At the outer end of each drone arm a mount holds the motor's plate square to its rotor axis. Taking that axis as datum, a 20 mm carbon tube comes in from the hub side, level, and ends 34 mm short of it; a vertical 3 mm hole crosses the tube 58 mm inboard. The motor plate is 1.5 mm thick and 47 mm wide, reaches from 29 mm inboard to 32 mm outboard, goes on to 35.5 mm as a tongue 42 mm wide, and takes M3 screws 25.5 mm inboard and 26.5 mm outboard, 18.75 mm to either side. Heads of M3 motor screws on 19 and 25 mm circles hang below it, on the diagonals. Three leads with 3.5 mm plugs must get from above the plate into the tube. Thrust is 20 N. When folded, the tip nears the floor, so nothing may pass 38 mm outboard. Production is 1,800 a year.

Weight at the arm's end costs most, and 1,800 a year pays for a mould, so this is glass-filled nylon. The tube reaches within 34 mm of the rotor, so beyond it the plastic bends with only 20 N × 34 mm = 0.68 N m.

A paddle 8 mm thick and 54.6 mm wide has a 2 mm web inside a 2.8 mm rim. The plate lies flush in a 1.5 mm recess over brass inserts in 8 mm bosses. Diagonal slots 6 mm wide clear the motor's screw heads.

The collar takes 45 mm of tube. Its seat is moulded with draft and then bored to 20.05 mm, because a tapered seat would grip at one end only. A slit and two M3 screws clamp it, and a 2.5 mm pin limits any turning if they slip. Past the tube, a 19 mm hole opens 5.5 mm high above the plate for the leads.

The part in CadQuery (millimetres):

```python
"""Motor paddle."""

from math import radians, tan
import cadquery as cq

M3_CLEAR = 3.4
SLIT = 1                    # of an arm's clamps; drafted where it is moulded
EAR_T = 8                   # over both ears of such a clamp
DRAFT = 1
CHEEK_EDGE = 0.5
TUBE_D = 20
TUBE_L = 235
TUBE_X = 9
TUBE_PLAY = 0.05
CROSS_PIN_D = 2.5
PADDLE_PIN_X = 220
MOTOR_X = 278
COLLAR_START, COLLAR_END = -79, -29.5
COLLAR_HALF, COLLAR_H, COLLAR_FLAT, COLLAR_FOOT = 13.2, 12.2, 4.3, 14.5
PADDLE_EAR_X, PADDLE_EAR_L, PADDLE_EAR_OUT, PADDLE_SCREW_Y, SCALLOP_R = -62, 11.5, 22, 17.5, 4
PADDLE_START, PADDLE_END, PADDLE_W, PADDLE_T = -47, 35, 54.6, EAR_T
SHOULDER_R, PADDLE_END_R, PADDLE_SLIT_END = 9, 5, -50
PADDLE_WEB, PADDLE_RIM, COLLAR_BLEND_R = 2, 2.8, 12
PADDLE_SPOT_D, PADDLE_SPOT_Z = 6.2, PADDLE_T / 2 - 0.2
PADDLE_SLOT_W, PADDLE_SLOT_R, PADDLE_EYE = 6, (9.5, 19.5), 9.6
PADDLE_SEAT = TUBE_X + TUBE_L - MOTOR_X - COLLAR_START
LEAD_HOLE_D = 19            # passes three motor leads and their 3.5 bullet plugs over the motor plate
MOTOR_PLATE_X, MOTOR_PLATE_W, MOTOR_PLATE_T, MOTOR_PLATE_R = (-29, 32), 47, 1.5, 4
TONGUE_END, TONGUE_W, TONGUE_R = 35.5, 42, 1.6
MOTOR_PLATE_SUNK, MOTOR_PLATE_PLAY = MOTOR_PLATE_T, 0.3
MOTOR_PLATE_SCREWS = (52, 37.5)
MOTOR_PLATE_SHIFT = 0.5     # of the screw pattern, outward
INSERT_D = 4
INSERT_L = 3
INSERT_BOSS_D = 8


def corners(pattern, x=0):
    """The four corners of a rectangular pattern."""
    return [(x + i * pattern[0] / 2, j * pattern[1] / 2) for i, j in ((1, 1), (-1, 1), (-1, -1), (1, -1))]


PLATE_SCREWS = corners(MOTOR_PLATE_SCREWS, MOTOR_PLATE_SHIFT)
EAR_SCREWS = [(PADDLE_EAR_X, side * PADDLE_SCREW_Y) for side in (1, -1)]


def motor_plate_seat(start, play, height):
    """A tongue at the outer end lies between the hooks of the paddle's rim."""
    length = MOTOR_PLATE_X[1] + play - start
    tongue = cq.Workplane("XY").box(TONGUE_END + play, TONGUE_W + 2 * play, height, centered=(False, True, False))
    return (
        cq.Workplane("XY")
        .box(length, MOTOR_PLATE_W + 2 * play, height, centered=(False, True, False))
        .edges("|Z").fillet(MOTOR_PLATE_R + play)
        .translate((start, 0, 0))
        .union(tongue)
        .edges("|Z")
        .edges(cq.selectors.BoxSelector((MOTOR_PLATE_X[1] - 1, -TONGUE_W, 0), (MOTOR_PLATE_X[1] + 1, TONGUE_W, height)))
        .fillet(TONGUE_R - play)
    )


def paddle_plan():
    ear = (PADDLE_EAR_X - PADDLE_EAR_L / 2, PADDLE_EAR_X + PADDLE_EAR_L / 2)
    half = [(COLLAR_START, COLLAR_HALF), (ear[0], COLLAR_HALF), (ear[0], PADDLE_EAR_OUT), (ear[1], PADDLE_EAR_OUT), (ear[1], COLLAR_HALF),
            (PADDLE_START, COLLAR_HALF), (PADDLE_START, PADDLE_W / 2), (PADDLE_END, PADDLE_W / 2)]
    outline = [(x, -y) for x, y in half] + half[::-1]
    neck = cq.selectors.BoxSelector((ear[0] - 1, -COLLAR_HALF - 1, -1), (PADDLE_START + 1, COLLAR_HALF + 1, 1))
    return (
        cq.Sketch()
        .polygon(outline + outline[:1])
        .vertices("(>Y or <Y) and (not >X)").fillet(SHOULDER_R)
        .reset().vertices(">X").fillet(PADDLE_END_R)
        .reset().vertices(neck).fillet(SCALLOP_R)
        .reset()
    )


def paddle_recesses():
    """The motor plate's seat above the web, and the hollow under it, inside the rim."""
    seat = PADDLE_T / 2 - MOTOR_PLATE_SUNK
    beyond = PADDLE_END + 2 * SHOULDER_R
    above = motor_plate_seat(COLLAR_END, MOTOR_PLATE_PLAY, PADDLE_T / 2).translate((0, 0, seat))

    length = beyond - PADDLE_START
    inner = cq.selectors.BoxSelector((PADDLE_START, -COLLAR_FOOT, -1), (PADDLE_START + 2 * PADDLE_RIM, COLLAR_FOOT, 1))
    hollow = (
        cq.Sketch()
        .push([(PADDLE_START + PADDLE_RIM + length / 2, 0)])
        .rect(length, PADDLE_W - 2 * PADDLE_RIM)
        .reset().vertices().fillet(SHOULDER_R - PADDLE_RIM)
        .reset().push([(COLLAR_END - PADDLE_W / 2, 0)])
        .rect(PADDLE_W, 2 * COLLAR_HALF, mode="s")
        .reset().vertices(inner).fillet(PADDLE_RIM / 2)
        .reset()
    )
    bosses = (
        cq.Workplane("XY", origin=(0, 0, seat - INSERT_L))
        .pushPoints(PLATE_SCREWS).circle(INSERT_BOSS_D / 2).extrude(INSERT_L)
    )
    below = (
        cq.Workplane("XY", origin=(0, 0, seat - PADDLE_WEB))
        .placeSketch(hollow)
        .extrude(-COLLAR_H - PADDLE_WEB, taper=-DRAFT)
        .cut(bosses)
    )
    return above, below


def paddle_core():
    """The tube's seat, the way for the leads, and the clamp's slit."""
    slope, bore = tan(radians(DRAFT / 2)), (TUBE_D + TUBE_PLAY) / 2
    length = COLLAR_END - COLLAR_START
    seat_end = COLLAR_START + PADDLE_SEAT
    lead_r = LEAD_HOLE_D / 2 + slope * PADDLE_SEAT * (length - PADDLE_SEAT) / length
    # a seat that grips has no draft
    seat = (
        cq.Workplane("XY")
        .polyline([
            (COLLAR_START, 0),
            (COLLAR_START, TUBE_D / 2 + CHEEK_EDGE),
            (COLLAR_START + CHEEK_EDGE - TUBE_PLAY / 2, bore),
            (seat_end, bore),
            (seat_end, lead_r),
            (COLLAR_END, LEAD_HOLE_D / 2),
            (COLLAR_END, 0),
        ])
        .close()
        .revolve(360, (0, 0, 0), (1, 0, 0))
    )
    gape = SLIT / 2 + slope * (PADDLE_SLIT_END - COLLAR_START)
    slit = (
        cq.Workplane("XZ")
        .polyline([(COLLAR_START, -gape), (PADDLE_SLIT_END, -SLIT / 2), (PADDLE_SLIT_END, SLIT / 2), (COLLAR_START, gape)])
        .close()
        .extrude(PADDLE_W / 2, both=True)
    )
    return seat, slit


half = [(COLLAR_FLAT, -COLLAR_H), (COLLAR_FOOT, -PADDLE_T / 2), (PADDLE_W, -PADDLE_T / 2),
        (PADDLE_W, PADDLE_T / 2), (COLLAR_FOOT, PADDLE_T / 2), (COLLAR_FLAT, COLLAR_H)]
lean = COLLAR_H * tan(radians(DRAFT))
back = COLLAR_END - PADDLE_W

walls = cq.Workplane("XY").placeSketch(paddle_plan()).extrude(COLLAR_H + 1, taper=DRAFT)
walls = walls.mirror("XY", union=True)

collar = (
    cq.Workplane("YZ", origin=(COLLAR_END, 0, 0))
    .polyline(half + [(-y, z) for y, z in half[::-1]])
    .close()
    .extrude(-PADDLE_W)
    .edges(cq.selectors.BoxSelector((back, -COLLAR_FOOT - 1, PADDLE_T / 2 - 0.1), (COLLAR_END, COLLAR_FOOT + 1, PADDLE_T / 2 + 0.1)))
    .fillet(COLLAR_BLEND_R)
)
# draft on the collar's end towards the motor
collar_end = (
    cq.Workplane("XZ")
    .polyline([(COLLAR_END, 0), (COLLAR_END - lean, COLLAR_H), (back, COLLAR_H), (back, -COLLAR_H), (COLLAR_END - lean, -COLLAR_H)])
    .close()
    .extrude(PADDLE_W, both=True)
)

paddle = (
    collar
    .intersect(collar_end)
    .union(cq.Workplane("XY").box(4 * PADDLE_W, 2 * PADDLE_W, PADDLE_T))
    .intersect(walls)
)
for tool in (*paddle_core(), *paddle_recesses()):
    paddle = paddle.cut(tool)

# room for the heads of the motor's screws
slots = (
    cq.Workplane("XY")
    .polarArray(sum(PADDLE_SLOT_R) / 2, 45, 360, 4)
    .slot2D(PADDLE_SLOT_R[1] - PADDLE_SLOT_R[0] + PADDLE_SLOT_W, PADDLE_SLOT_W)
    .extrude(PADDLE_T)
)
eye = cq.Workplane("XY").circle(PADDLE_EYE / 2).extrude(PADDLE_T)
paddle = paddle.cut(slots).cut(eye)

for points, diameter in (
    ([(PADDLE_PIN_X - MOTOR_X, 0)], CROSS_PIN_D),
    (PLATE_SCREWS, INSERT_D),
    (EAR_SCREWS, M3_CLEAR),
):
    paddle = paddle.cut(cq.Workplane("XY").pushPoints(points).circle(diameter / 2).extrude(2 * COLLAR_H, both=True))

inserts = cq.Workplane("XY").pushPoints(EAR_SCREWS).circle(INSERT_D / 2).extrude(-PADDLE_T)
spots = (
    cq.Workplane("XY", origin=(0, 0, PADDLE_SPOT_Z))
    .pushPoints(EAR_SCREWS).circle(PADDLE_SPOT_D / 2).extrude(PADDLE_T)
)
paddle = paddle.cut(inserts).cut(spots)

result = paddle
```
